Supply cable and motor leads meet in this box, which must keep out dust and hose water, be earthed through its seat, and turn to take the cable from any of four sides. It sits on a flat pedestal, 88 mm square outside and 81 inside, with M5 threads on a 72 mm square in flush bosses, and squeezes a 2 mm gasket on its rim to 1.6 mm; from the middle of its top, a 62 x 40 mm terminal board, lowered in through the box, has studs 34 mm high, and an earth stud with 10 mm washers stands 11 and 29 mm off centre. A 114 mm square lid closes it with M5 screws on a 102 mm square, an M25 x 1.5 gland with a 32 mm hexagon and a plug must clear fins 2 mm below the pedestal's top; make 20,000 a year.

Turning shapes the box: the screws form a square, and so does the 74 mm floor opening, notched round them. In all four positions it passes the board and clears the earth stud's washer by nearly 3 mm.

A380 is die cast with 2.5 mm walls at the rim and draft below, and one slide forms the cable entries. A wall of 2.5 mm would hold under two turns of M25 x 1.5, so bosses thicken it to about 8.5 mm. The entries sit 21.1 mm above the pedestal's top, where the gland's corners, 18.5 mm from its centre, pass the fins by 4.6 mm.

Under the floor, a land 1.6 mm deep fits inside the gasket and rests on the pedestal's bosses. The screws therefore cannot crush the gasket, and their bare spot faces earth the box. The lid's screws go into 8 mm thick ears outside the walls, so water along a thread does not get in.

CAD program (build123d, mm):

```python
"""Terminal box. z = 0 is the floor's underside, 1.6 mm above the pedestal's top, on which the land rests."""

from functools import cache
from math import radians, tan
from build123d import *

DRAFT = 1.5
TAP_DRILL = {3: 2.5, 4: 3.3, 5: 4.2, 6: 5, 8: 6.8, 10: 8.5, 25: 23.5}
CLEAR = {3: 3.4, 4: 4.5, 5: 5.5, 6: 6.6, 8: 9}
PEDESTAL_W = 88
PEDESTAL_WALL = 3.5
BOX_SCREWS = 72
BOX_W, BOX_CORNER, BOX_H, BOX_WALL, RIM_W, RIM_T, EAR_T, LID_SCREWS = 104, 10, 39, 2.5, 114, 3, 8, 102
ENTRY_D, ENTRY_PITCH, ENTRY_Z, ENTRY_FACE, ENTRY_PAD = 25, 45, 19.5, 57.5, 33  # EN 60423, M25 x 1.5
FLOOR_T = 3
WINDOW_W = 74
ROOM_CORNER = 13
SPOT_D = 12
SPOT_DEPTH = 0.5
GASKET_GAP = 1.6
GASKET_PLAY = 0.3


def slope(length, angle=DRAFT):
    return length * tan(radians(angle))


def square(pitch):
    return [(x * pitch / 2, y * pitch / 2) for x, y in ((-1, -1), (1, -1), (1, 1), (-1, 1))]


def cross(edge, notch, r, tip):
    """The corners of a square that is notched round a screw at each of its own."""
    return [(c * x - s * y, s * x + c * y, f) for c, s in ((1, 0), (0, 1), (-1, 0), (0, -1)) for x, y, f in ((edge, notch, tip), (notch, notch, r), (notch, edge, tip))]


def outline(*points):
    """A face through (x, y) corners; (x, y, r) is a corner rounded to r."""
    with BuildSketch() as face:
        with BuildLine():
            Polyline([p[:2] for p in points], close=True)
        make_face()
        for x, y, r in (p for p in points if len(p) == 3):
            fillet(face.vertices().sort_by_distance((x, y, 0))[0], r)
    return face.sketch


def turned(*points):
    """A body of revolution about z, from (radius, z) corners."""
    with BuildPart() as body:
        with BuildSketch(Plane.XZ):
            add(outline(*points))
        revolve(axis=Axis.Z)
    return body.part


def block(length, width, corner, z0, z1, taper=DRAFT):
    """A rounded block that has its size at z0 and narrows toward z1."""
    with BuildPart() as body:
        with BuildSketch(Plane.XY.offset(z0)):
            RectangleRounded(length, width, corner)
        extrude(amount=z1 - z0, taper=taper)
    return body.part


def peg(d, z0, z1, taper=DRAFT):
    """A round boss or core pin that has its diameter at z1 and widens toward z0."""
    return turned((0, z0), (d / 2 + slope(abs(z1 - z0), taper), z0), (d / 2, z1), (0, z1))


ENTRIES = [Location((x * ENTRY_PITCH / 2, -ENTRY_FACE, ENTRY_Z), (90, 0, 0)) for x in (-1, 1)]
RIM_CORNER = (RIM_W - LID_SCREWS) / 2
WINDOW = cross(WINDOW_W / 2, BOX_SCREWS / 2 - 8, 6, 1.5)
LAND_W = PEDESTAL_W - 2 * PEDESTAL_WALL - 2 * GASKET_PLAY


def box_room():
    inside = BOX_W - 2 * BOX_WALL
    with BuildPart() as room:
        add(block(inside, inside, ROOM_CORNER, BOX_H, FLOOR_T))
        fillet(room.edges().group_by(Axis.Z)[0], 1.5)
        with BuildSketch(Plane.XY.offset(FLOOR_T)):
            add(outline(*WINDOW))
        extrude(amount=-FLOOR_T - GASKET_GAP, taper=3)
    return room.part


@cache
def box_casting():
    with BuildPart() as box:
        add(block(BOX_W, BOX_W, BOX_CORNER, BOX_H, 0, 1))
        fillet(box.edges().group_by(Axis.Z)[0], 1.5)
        add(block(LAND_W, LAND_W, (LAND_W - BOX_SCREWS) / 2, 0, -GASKET_GAP))  # the land that places the gasket and seats on the pedestal's bosses
        add(block(RIM_W, RIM_W, RIM_CORNER, BOX_H, BOX_H - RIM_T))
        with BuildSketch(Plane.XY.offset(BOX_H)):  # ears for the lid's screws
            RectangleRounded(RIM_W, RIM_W, RIM_CORNER)
            Rectangle(RIM_W, LID_SCREWS - 2 * RIM_CORNER, mode=Mode.SUBTRACT)
            Rectangle(LID_SCREWS - 2 * RIM_CORNER, RIM_W, mode=Mode.SUBTRACT)
        extrude(amount=-EAR_T, taper=DRAFT)
        with BuildSketch(Plane.XZ.offset(BOX_W / 2 - 2)), Locations((0, ENTRY_Z)):  # two bosses for the cable entries, joined above their middles
            half, gap, high = (ENTRY_PITCH + ENTRY_PAD) / 2 + 1, (ENTRY_PITCH - ENTRY_PAD) / 2 - 1, ENTRY_PAD / 2 + 0.5
            right = [(gap, 0, 1), (gap, -high, 15), (half, -high, 15), (half, high, 2)]
            add(outline(*right, *[(-x, z, r) for x, z, r in right[::-1]]))
        extrude(amount=ENTRY_FACE - BOX_W / 2 + 2, taper=3)
        add(box_room(), mode=Mode.SUBTRACT)
        with Locations(ENTRIES):
            add(peg(TAP_DRILL[ENTRY_D] - 1.6, 0, -10, 2), mode=Mode.SUBTRACT)
    return box.part


with BuildPart() as box:
    add(box_casting())
    with Locations(ENTRIES):
        Hole(ENTRY_D / 2, 11)
    with Locations([(x, y, BOX_H) for x, y in square(LID_SCREWS)]):
        Hole(5 / 2, EAR_T)
    with Locations([(x, y, FLOOR_T) for x, y in square(BOX_SCREWS)]):  # bare seats, so that the screws earth the box
        CounterBoreHole(CLEAR[5] / 2, SPOT_D / 2, SPOT_DEPTH, 2 * FLOOR_T)

result = box.part
```
